- 200,000 a year, two to a toy.
- Holds a robot's ear to its head and lets a baby spin it endlessly, either way, with light, even clicks of about 12°.
- Datum: the ear's axis and its rim plane; lengths run into the head.
- Ear: a post, 5 long, whose four ribs reach into the corners of an 8.5 mm square with rounded corners, and a 2.6 mm screw on the axis.
- Head's wall: from 0.4 to 2.4, with a 15.3 hole that closes round the wheel in two halves.
- Click spring: acetal, with a nose 4.6 wide, 0.8 radius, centred at 6.2. Free, it stands 10.45 from the axis; 3.4 N/mm.
- Opposite the spring: a fixed bearing rib, 1.3 thick, centred at 10.2, its tip 11.05 from the axis.
- Dry running, no grease.

Thirty teeth give 12° a click. They are 0.5 mm high on an 11.5 mm radius and rounded, so the ear clicks the same both ways. At their roots the nose is pressed in by 0.55 mm; with the bearing's play taken up 0.4 remains, or 1.4 N. On a crest it is about 3 N, light enough for a baby.

The spring pushes from one side, beyond the journal, and would tilt the wheel. So the teeth end at 8.8 mm, and a plain rim of 10.9 mm mean radius runs on to 11.6, where the fixed rib supports it.

The journal is 15 mm across. The toothed part behind the wall is 23, so the ear can't be pulled through the hole.

A socket 8.7 mm square drives the wheel from the post, and the screw clamps the two. The drum is a cup with 1.8 mm walls, which keeps it even and round. The journal is less even: 1.8 mm thick at the socket's corners and 3.2 at its flats. At acetal's 2% shrinkage that is about 0.03 mm, well within the 0.3 play. Acetal runs dry on the head's ABS. The spring's nose is acetal too, and that pair wears faster and can squeak when dry, so the wheel should be moulded in an acetal grade with PTFE or silicone in it.

The model, in CadQuery:

```python
"""Ear wheel. Turns all round. z = 0 is the ear's rim plane, and +z runs into the head."""

import math
import cadquery as cq

WALL = 2.0
DRAFT = 1.0
RIB_DRAFT = 0.6
WHEEL_DRAFT = 3
CORNER = 0.9
GAP = 0.4
FIT = 0.2
CLEAR_D = 2.9
WELL_FLOOR = 1.8
PEG_L = 5
EAR_PEG, EAR_PEG_CORNER, EAR_JOURNAL_D = 8.5, 1, 15
FLANGE_AT, WEB = WALL + 2 * GAP, 1.8  # FLANGE_AT and the wheel's length are measured from the ear's rim plane
WHEEL_R = 11.5
WHEEL_TEETH = 30
RIM_L = 2.8
EAR_WHEEL_L = 11.6
TOOTH_H, TROUGH_H, TROUGH_W = 0.5, 0.3, 1.3
LEAD_IN = 0.3


def tan(angle):
    return math.tan(math.radians(angle))


def polar(radius, angle):
    return radius * math.cos(math.radians(angle)), radius * math.sin(math.radians(angle))


RIM_BEARING_R = WHEEL_R - TOOTH_H - 0.1  # the plain rim's mean radius


def turned(points):
    """A solid turned about z from a profile of (radius, z) points."""
    return cq.Workplane("XZ").polyline(points).close().revolve(360, (0, 0), (0, 1))


def toothed(radius, teeth, start, length):
    """A disc with round troughs, and rounded teeth between them that click both ways."""
    flank = radius - TOOTH_H + TROUGH_H
    half = math.degrees(TROUGH_W / 2 / flank)
    pitch = 360 / teeth
    disc = cq.Workplane("XY", origin=(0, 0, start)).moveTo(*polar(flank, -half))
    for k in range(teeth):
        a = k * pitch
        disc = disc.threePointArc(polar(radius - TOOTH_H, a), polar(flank, a + half))
        disc = disc.threePointArc(polar(radius, a + pitch / 2), polar(flank, a + pitch - half))
    return disc.close().extrude(length)


def wheel_hub(journal):
    """The wheel's journal, along z; it starts half a gap from the ear's rim plane."""
    r, bottom, top = journal / 2, GAP / 2, PEG_L + WELL_FLOOR
    return turned([
        (0, bottom),
        (r - LEAD_IN, bottom),
        (r, bottom + LEAD_IN),
        (r, FLANGE_AT),
        (r - (top - FLANGE_AT) * tan(DRAFT), top),
        (0, top),
    ])


def wheel_cup(floor, length):
    r = RIM_BEARING_R - WEB
    cup = turned([(0, floor), (r, floor), (r + length * tan(RIB_DRAFT), floor + length), (0, floor + length)])
    return cup.faces("<Z").edges().fillet(CORNER)


def wheel_drum(teeth_from, length, floor):
    """A ring of teeth on a floor, and beyond them the plain rim that runs on the second bearing."""
    rim_from = length - RIM_L
    slope = RIM_L * tan(WHEEL_DRAFT) / 2
    rim = turned([
        (0, rim_from),
        (RIM_BEARING_R + slope, rim_from),
        (RIM_BEARING_R - slope, length),
        (0, length),
    ])
    return (
        toothed(WHEEL_R, WHEEL_TEETH, teeth_from, rim_from - teeth_from)
        .union(rim)
        .cut(wheel_cup(floor, length))
    )


peg_socket = (
    cq.Workplane("XY")
    .placeSketch(cq.Sketch().rect(EAR_PEG + FIT, EAR_PEG + FIT).vertices().fillet(EAR_PEG_CORNER))
    .extrude(PEG_L, taper=RIB_DRAFT)
)
screw_hole = cq.Workplane("XY").circle(CLEAR_D / 2).extrude(2 * PEG_L)

result = (
    wheel_drum(FLANGE_AT, EAR_WHEEL_L, FLANGE_AT + WEB)
    .union(wheel_hub(EAR_JOURNAL_D))
    .cut(peg_socket)
    .cut(screw_hole)
)
```
